Two of these go into each folding quadcopter, one left and one right, 100,000 a year. The arm turns 143 degrees on an 8 mm post and carries a rotor 57 mm out that lifts up to 0.74 N. With z = 0 on the body's seam and X toward the rotor, the body leaves the arm's root the height from z = -7.1 to 2. A sprung nose of 1.25 mm radius, opposite the middle of the swing, must find a notch at 8 mm radius one degree beyond each end. At the rotor axis runs an 18.4 mm gear, with its shaft's head down to z = -10; a 4.1 mm pinion turns at x = 46.3, where the motor's shaft reaches z = -9.5. A cover closes the arm from above at z = 0.8, with screw points at x = 19 and 34. A lamp dome hangs below z = -9.5 from screws at (46.3, ±5.2). Four 0.7 mm wires run from pod to body.

The wires and gears go in from above, so the arm is an open ABS channel with 1.1 mm walls that the cover closes; the lift puts only 0.74 x 57 = 42 N mm on its root.

At the pivot, a hub bored 8.2 mm leaves 0.1 mm of play a side. Around it runs a 1.2 mm groove that takes the wires round the post, inside an outer ring of 8 mm radius. The two notches are cut in that ring at 72.5 degrees on either side of the point opposite the arm. Being even about the arm's axis, they let one mould serve left and right.

The gear turns in a cup 25.5 mm across, whose wall clears the teeth by about 1 mm at their lower edge. A closed pocket in its floor ends 0.2 mm under the shaft's head and backs the shaft when a propeller is pushed on. A small wall parts the pinion from the wires, and a hole clears the motor's shaft.

The model, in build123d:

```python
"""Rear arm. Its two notches lie a degree beyond the ends of its 143-degree fold."""

import functools
import math
from collections import namedtuple
from build123d import *

WALL = 1.0
COVE, ROOT = WALL / 2, 0.3  # radii of the inside corners between walls, and at the roots of ribs and bosses
Corner = namedtuple("Corner", "x y stub open fold hand")
REAR = Corner(x=62, y=51, stub=32, open=56, fold=143, hand=-1)
POST_D = 8
NOTCH_DEPTH, NOTCH_FLANK, NOTCH_LEAD = 0.6, 40, 1  # each notch lies a degree beyond its stop, so the nose presses the arm home
NOSE_R = 1.25
ARM_LEN = 57
ARM_TOP, ARM_SPLIT, ARM_BOTTOM = 1.8, 0.8, -7
ARM_HALF, NECK_HALF, NECK_LEN, FLARE_END = 7.2, 5.5, 10, 14
ARM_EDGE = [(0, NECK_HALF), (NECK_LEN, NECK_HALF), (FLARE_END, ARM_HALF)]
RING_R, RING_WALL, RING_PLAY, RING_HUB_D = 8, 1.6, 0.1, POST_D + 2.4
WIRE_EXIT = (108, 143)  # degrees from the arm, between which the wires rise out of the ring
ARM_WALL = 1.1
ARM_SCREWS, ARM_SCREW_Z = (19, 34), -4.5
GRIP_X, GRIP_Z, WIRE_D = 12.6, -2, 0.7  # where arm and cover pinch the wires
CUP_R, CUP_FOOT_R, CUP_BOTTOM = 12.75, 10.6, -9.5
LOBE_LEN, LOBE_HALF = 19.5, 6.9
DOME_SCREW_Y, DOME_BORE_R = 5.2, 8.2
OUTLET_X, OUTLET_HALF = (-16.9, -13), 3.2  # lets the lamp wires up and the motor's air out
MODULE = 0.3
PINION_TEETH = 11
GEAR_TEETH = 60
SHIFT = 0.3
CENTRES = MODULE * (PINION_TEETH + GEAR_TEETH) / 2 + 0.05  # opened for moulded gears
PINION_GATE_R, PINION_GATE_D = 1.05, 0.7  # on an end face, between bore and tooth roots
GEAR_HUB_D = 4.4
GEAR_HUB = (-9.2, -5.7)
SHAFT_HEAD = (3.2, 0.8)
THRUST_Z = GEAR_HUB[0] - SHAFT_HEAD[1] - 0.2  # the cup's floor backs the shaft while a propeller is pushed on
TUBE_Z = (-5.4, 17.9)
PILOT = 0.8  # thread-forming screws: hole over diameter


def polar(radius, angle):
    return radius * math.cos(math.radians(angle)), radius * math.sin(math.radians(angle))


def across_y(points):
    """The points and their images at -y."""
    return [*points, *[(x, -y) for x, y in reversed(points) if y]]


def outline(points, inset=0, radius=0):
    """A flat face through the corners, drawn in by inset, its corners rounded."""
    corners = [Vector(*p) for p in points]
    if sum(a.cross(b).Z for a, b in zip(corners, corners[1:] + corners[:1])) < 0:
        corners.reverse()
    inward = [Vector(0, 0, 1).cross(b - a).normalized() for a, b in zip(corners, corners[1:] + corners[:1])]
    corners = [p + (m + n) * (inset / (1 + m.dot(n))) for p, m, n in zip(corners, inward[-1:] + inward[:-1], inward)]
    with BuildSketch() as sketch:
        Polygon(*corners, align=None)
        if radius:
            fillet(sketch.vertices(), radius)
    return sketch.face()


def panel(x0, x1, y0, y1, radius=0):
    return outline([(x0, y0), (x1, y0), (x1, y1), (x0, y1)], radius=radius)


def prism(face, z0, z1, taper=0):
    """The face at z0, drawn up or down to z1 and narrowing by the taper."""
    start = Plane((0, 0, z0), z_dir=(0, 0, z1 - z0))
    with BuildPart() as solid:
        extrude(Pos(0, 0, z0) * face, abs(z1 - z0), dir=start.z_dir)
        if taper:
            draft(solid.faces().sort_by(Axis.Z)[1:-1], start, taper)
    return solid.part


def post(x, y, z0, z1, d, taper=0):
    """A round post or hole of diameter d at z0, narrowing toward z1 by the taper."""
    height, end = abs(z1 - z0), Plane((x, y, z0), z_dir=(0, 0, z1 - z0))
    if taper:
        return Solid.make_cone(d / 2, d / 2 - height * math.tan(math.radians(taper)), height, end)
    return Solid.make_cylinder(d / 2, height, end)


def pilot_hole(x, y, z0, z1, screw):
    """The cored hole in which a screw forms its thread, entered at z0."""
    return post(x, y, z0, z1, PILOT * screw + 0.05, 0.55)


def along_y(points, y0, y1):
    """A section in x, z drawn from y0 to y1."""
    return Solid.extrude(Plane.XZ.offset(-y0) * outline(points), (0, y1 - y0, 0))


def spun(points):
    """A profile in radius, z turned about Z; a third number rounds that corner."""
    with BuildSketch() as profile:
        add(outline([p[:2] for p in points]))
        for r, z, radius in (p for p in points if any(p[2:])):
            fillet(vertices().sort_by_distance((r, z))[0], radius)
    return Solid.revolve(Plane.XZ * profile.face(), 360, Axis.Z)


def coved(room, radius, z):
    """A room with its level corners at the height z rounded."""
    return room.fillet(radius, room.edges().filter_by(Plane.XY).filter_by_position(Axis.Z, z - 0.01, z + 0.01)) if radius else room


def level(z, facing):
    """A floor (facing 1) or a ceiling (-1)."""
    return Plane((0, 0, z), z_dir=(0, 0, facing))


def rooted(rib, *walls):
    """A rib or boss with a fillet round its root on each of these planes, which face it."""
    roots = []
    for wall in walls:
        slab = Solid.make_box(400, 400, 100, wall.shift_origin(wall.from_local_coords((-200, -200, 0))).offset(-100))
        joined = Part(slab.fuse(rib).solids())
        roots += joined.fillet(ROOT, new_edges(slab, rib, combined=joined)).cut(slab).solids()
    return rib.fuse(*roots)


def ring_notches(corner):
    """The open and the folded notch. They lie evenly about the arm's axis, so one arm serves left and right."""
    slope, floor, mouth = math.tan(math.radians(NOTCH_FLANK)), RING_R - NOTCH_DEPTH - 0.07, RING_R + 0.5
    apex = RING_R - NOTCH_DEPTH + NOSE_R * (1 - math.hypot(1, slope))
    notch = prism(outline(across_y([(x, (x - apex) / slope) for x in (floor, mouth)]), inset=-0.02), ARM_BOTTOM, ARM_TOP, 0.55)
    return [Rot(0, 0, 180 + side * (corner.fold / 2 + NOTCH_LEAD)) * notch for side in (1, -1)]


def fan(angle):
    """The sector of the ring that lies within an angle of the arm."""
    reach = RING_R + 3
    return outline(across_y([(0, 0), polar(reach, angle), (reach, reach)]))


@functools.cache
def arm_form(inset=0, cove=0):
    """The arm's bar and gear cup; with an inset, the channel inside them, and with a cove, its corners rounded."""
    bar, floor = inset * ARM_WALL / WALL, CUP_BOTTOM + inset
    with BuildPart() as cup:
        with BuildSketch(Plane.XZ):
            with BuildLine():
                Polyline((CUP_FOOT_R - inset * 0.6, floor), (0, floor), (0, ARM_SPLIT), (CUP_R - inset, ARM_SPLIT), (CUP_R - 0.15 - inset, -3.5))
                RadiusArc((CUP_R - 0.15 - inset, -3.5), (CUP_FOOT_R - inset * 0.6, floor), 12 - inset)
            make_face()
            if cove:
                fillet(vertices().sort_by_distance((CUP_FOOT_R, floor))[0], cove)
        revolve(axis=Axis.Z)
        lobe = prism(panel(1.6 * bar - LOBE_LEN, 0, bar - LOBE_HALF, LOBE_HALF - bar, radius=3.5 - bar), ARM_BOTTOM + 2, floor, 1)
        add([coved(lobe, cove, floor), lobe.split(Plane.YZ.offset(-CENTRES))] if cove else lobe)  # its cove ends in the dome screws' bosses
    with BuildPart() as form:
        add(coved(prism(outline(across_y([*ARM_EDGE, (ARM_LEN, ARM_HALF)]), bar), ARM_SPLIT, ARM_BOTTOM + bar, 1), cove, ARM_BOTTOM + bar))
        add(Pos(ARM_LEN, 0) * cup.part)
    return form.part


def arm_wells():
    return [post(x, 0, ARM_BOTTOM, ARM_SCREW_Z, 3.9, 1) for x in ARM_SCREWS]


def arm_ring_room():
    """The wires' groove round the hub, and the seat of the cover's horns, which roof it."""
    floor = ARM_BOTTOM + ARM_WALL
    return [coved(post(0, 0, ARM_TOP, floor, 2 * (RING_R - RING_WALL), 0.6), COVE, floor), prism(fan(WIRE_EXIT[0] + 2), ARM_TOP, ARM_SPLIT)]


def ring_bore():
    r = POST_D / 2 + RING_PLAY
    return spun([(0, ARM_BOTTOM), (r + 0.3, ARM_BOTTOM), (r, ARM_BOTTOM + 0.3), (r - 0.09, ARM_TOP), (0, ARM_TOP)])


def cup_fittings():
    """About the rotor axis: the pocket under the gear's hub, three ribs that centre the dome, and the wall that parts the pinion from the wires."""
    inside, top, clear = CUP_BOTTOM + 0.5, TUBE_Z[0] - 0.3, MODULE * (PINION_TEETH + 2 + 2 * SHIFT) + 0.8
    rib = along_y([(3, CUP_BOTTOM), (DOME_BORE_R - 0.1, CUP_BOTTOM), (DOME_BORE_R - 0.2, CUP_BOTTOM - 0.8), (3, THRUST_Z - 0.9)], -0.5, 0.5)
    with BuildPart() as shroud:
        add(post(-CENTRES, 0, inside, top, clear + 2, 1))
        add(prism(panel(-CENTRES - 0.5, 0.5 - CENTRES, -DOME_SCREW_Y, DOME_SCREW_Y), inside, top, 1))
        add([post(-CENTRES, 0, top, inside, clear + 0.1, 1), prism(panel(0.4 - CENTRES, 0, -DOME_SCREW_Y, DOME_SCREW_Y), inside, top)], mode=Mode.SUBTRACT)
    bosses = [post(-CENTRES, y, inside, top, 3.2, 1) for y in (-DOME_SCREW_Y, DOME_SCREW_Y)]
    skin = Pos(-ARM_LEN, 0) * arm_form(WALL / 4)
    pocket = rooted(post(0, 0, inside, THRUST_Z - WALL, GEAR_HUB_D + 2.8, 1), level(CUP_BOTTOM, -1))
    return [pocket, *[Rot(0, 0, a) * rib for a in (0, 110, -110)], *[rooted(wall, level(CUP_BOTTOM + WALL, 1)) & skin for wall in (shroud.part, *bosses)]]


corner = REAR

pod, floor = Pos(ARM_LEN, 0), level(ARM_BOTTOM + ARM_WALL, 1)
with BuildPart() as arm:
    add(arm_form())
    add(spun([(0, ARM_BOTTOM), (RING_R - 0.4, ARM_BOTTOM), (RING_R - 0.03, ARM_BOTTOM + 0.5), (RING_R + 0.05, ARM_TOP), (0, ARM_TOP)]))
    add([arm_form(WALL, COVE), *arm_ring_room()], mode=Mode.SUBTRACT)
    mouth = ARM_HALF - ARM_WALL + 0.2  # a chamfer leads the cover's keels in and clears their roots
    add(prism(panel(FLARE_END, ARM_LEN, -mouth, mouth), ARM_SPLIT, ARM_SPLIT - 0.4, 40), mode=Mode.SUBTRACT)
    add(rooted(post(0, 0, ARM_BOTTOM, ARM_TOP, RING_HUB_D, 0.6), floor))
    groove_end = prism(panel(POST_D / 2 + 0.6, RING_R - 1, -0.55, 0.55), ARM_BOTTOM + 0.5, ARM_TOP, 0.6)
    add([Rot(0, 0, side * (WIRE_EXIT[1] + 5)) * groove_end for side in (1, -1)])
    add([ring_bore(), *ring_notches(corner)], mode=Mode.SUBTRACT)
    add([rooted(post(x, 0, ARM_BOTTOM + 0.5, ARM_SCREW_Z + WALL, 5.8, 1), floor) for x in ARM_SCREWS])
    add(rooted(prism(panel(GRIP_X - 0.6, GRIP_X + 0.6, -ARM_HALF, ARM_HALF), ARM_BOTTOM + 0.5, GRIP_Z - 0.42 * WIRE_D, 0.6), floor) & arm_form(WALL / 4))
    add([*arm_wells(), *[post(x, 0, ARM_BOTTOM, 0, 1.9) for x in ARM_SCREWS]], mode=Mode.SUBTRACT)
    with BuildSketch(Plane.XY.offset(CUP_BOTTOM)):  # outlet, room for the motor shaft's tip and for the pinion's gate if it lies that way, and holes that pass the lamp's light
        with Locations((ARM_LEN, 0)):
            add(panel(*OUTLET_X, -OUTLET_HALF, OUTLET_HALF, radius=1))
            with Locations((-CENTRES, 0)):
                Circle(3.5 + ROOT, mode=Mode.SUBTRACT)
                Circle(PINION_GATE_R + PINION_GATE_D / 2 + 0.05)
            with Locations(polar(6, 55), polar(6, -55)):
                Circle(1.6)
    extrude(amount=WALL, mode=Mode.SUBTRACT)
    add([pod * fitting for fitting in cup_fittings()])
    add(pod * coved(post(0, 0, CUP_BOTTOM + WALL, THRUST_Z, GEAR_HUB_D + 0.8, 1), COVE, THRUST_Z), mode=Mode.SUBTRACT)
    add([pod * pilot_hole(-CENTRES, y, CUP_BOTTOM, TUBE_Z[0], 1.4) for y in (-DOME_SCREW_Y, DOME_SCREW_Y)], mode=Mode.SUBTRACT)

result = arm.part
```
